This part carries a wheel of a model rock crawler and turns between two steel lugs. Two are needed for the one car: one steers at front right, the other is held straight at rear left, turned round. Datum is the centre between the lugs, on the wheel's axis.

- Lugs: inside faces 14.5 mm above and below. An M4 screw comes in through each, on the upright axis.
- Wheel bearings: two of 5 x 13 x 4 mm, starting 7 and 17 mm outboard. The wheel's hex starts at 21.2 mm.
- The axle's inner end is a 12 mm bell that turns about the datum and reaches 6 mm outboard.
- Steering: a 5 mm upright pin, 11 mm inboard and 21 mm toward the car's middle, at the upper lug's level. It pulls with up to 90 N.

A landing puts 75 N upward on the tyre, 25 mm outboard. Sliding against a rock puts 35 N upward there and 35 N sideways, 64 mm below the axis. The car's weight must not hang on the screws. Damp and grit.

Hub, upright bosses and steering arm all point different ways. For two pieces, milling that from solid means many set-ups, so I sinter it in PA12 and size only seats and holes afterwards.

The body is 28.4 mm high, which leaves 0.3 mm to each lug. The upper lug therefore rests on the knuckle's top face, and the screws only guide. They run into heat-set brass inserts in 5 mm holes, with 2.5 mm of nylon round them.

The hub is 17.6 mm in diameter. Its seats are reamed to 12.97 mm so that the nylon grips the bearings. Sliding sideways is the worst case: 35 x 16/10 + 35 x 64/10 = 280 N on the outer one, or 5.4 MPa on its seat. Inboard, a 13.4 mm bore clears the bell by 0.7 mm.

The arm is 5.2 mm thick, flush with the top, with a 5.1 mm hole for the pin and a gusset beneath. Ribs 3 mm thick tie bosses to hub.

The model, in OpenSCAD:

```openscad
// Right knuckle.

$fn = 96;

BREAK = 0.3;
KNUCKLE_HALF = 14.2;
KNUCKLE_BOSS_R = 5;
KNUCKLE_R = 8.8;
KNUCKLE_ROOM = 6.7;
KING_INSERT = [5, 6];
ARM_END = [-11, 21];
ARM_T = 5.2;
ARM_R = 4.5;
ARM_HOLE = 5.1;
HUB_BEARING_D = 13;
HUB_BEARING_W = 4;
HUB_LIP_D = 11.2;
HUB_SEAT_D = HUB_BEARING_D - 0.03;  // reamed in the knuckles, so that the nylon grips the bearings
BELL_END = 6;
HUB_BEARINGS = [7, 17];
HUB_END = HUB_BEARINGS[1] + HUB_BEARING_W;
eps = 0.01;

function polar(radius, angle, centre = [0, 0]) =
    centre + radius * [cos(angle), sin(angle)];

// A solid of revolution about z from a (radius, z) list that runs upward.
module turned(outside) {
    rotate_extrude()
        polygon(concat(
            [[0, outside[0][1]]],
            outside,
            [[0, outside[len(outside) - 1][1]]]
        ));
}

module boss() {
    translate([0, 0, -KNUCKLE_HALF])
        linear_extrude(2 * KNUCKLE_HALF) {
            circle(KNUCKLE_BOSS_R);
            polygon([
                [0, -KNUCKLE_BOSS_R], [6, -KNUCKLE_BOSS_R + 1],
                [6, KNUCKLE_BOSS_R - 1], [0, KNUCKLE_BOSS_R]
            ]);
        }
}

// ribs from the kingpin bosses to the hub
module ribs() {
    rotate([90, 0, 0])
        linear_extrude(3, center = true)
            polygon([
                [5, -KNUCKLE_HALF], [HUB_END - 3, -7],
                [HUB_END - 3, 7], [5, KNUCKLE_HALF]
            ]);
}

module hub() {
    rotate([0, 90, 0])
        turned([
            [KNUCKLE_R - 0.6, -1], [KNUCKLE_R, 0],
            [KNUCKLE_R, HUB_END - 0.5], [KNUCKLE_R - 0.5, HUB_END]
        ]);
}

module arm() {
    translate([0, 0, KNUCKLE_HALF - ARM_T])
        linear_extrude(ARM_T)
            difference() {
                union() {
                    polygon([
                        [-3, 2], [5, 2], [4, 11],
                        polar(ARM_R, 40, ARM_END), polar(ARM_R, 220, ARM_END),
                        [-4.5, 9]
                    ]);
                    translate(ARM_END) circle(ARM_R);
                }
                translate(ARM_END) circle(d = ARM_HOLE);
            }

    // gusset under the arm
    translate([2, 6, KNUCKLE_HALF - ARM_T])
        mirror([0, 0, 1])
            linear_extrude(5)
                square(5, center = true);
}

module hub_bore() {
    seat = HUB_SEAT_D / 2;
    lip = HUB_LIP_D / 2;
    rotate([0, 90, 0])
        turned([
            [KNUCKLE_ROOM, -8],
            [KNUCKLE_ROOM, BELL_END + 0.4],
            [seat, HUB_BEARINGS[0]],
            [seat, HUB_BEARINGS[0] + HUB_BEARING_W],
            [lip, HUB_BEARINGS[0] + HUB_BEARING_W],
            [lip, HUB_BEARINGS[1]],
            [seat, HUB_BEARINGS[1]],
            [seat, HUB_END - BREAK],
            [seat + BREAK, HUB_END],
            [seat + BREAK, HUB_END + eps]
        ]);
}

mirror([1, 0, 0])
    difference() {
        union() {
            boss();
            ribs();
            hub();
            arm();
        }
        hub_bore();
        // takes a heat-set insert at each end
        cylinder(d = KING_INSERT[0], h = 2 * KNUCKLE_HALF + 2 * eps, center = true);
    }
```
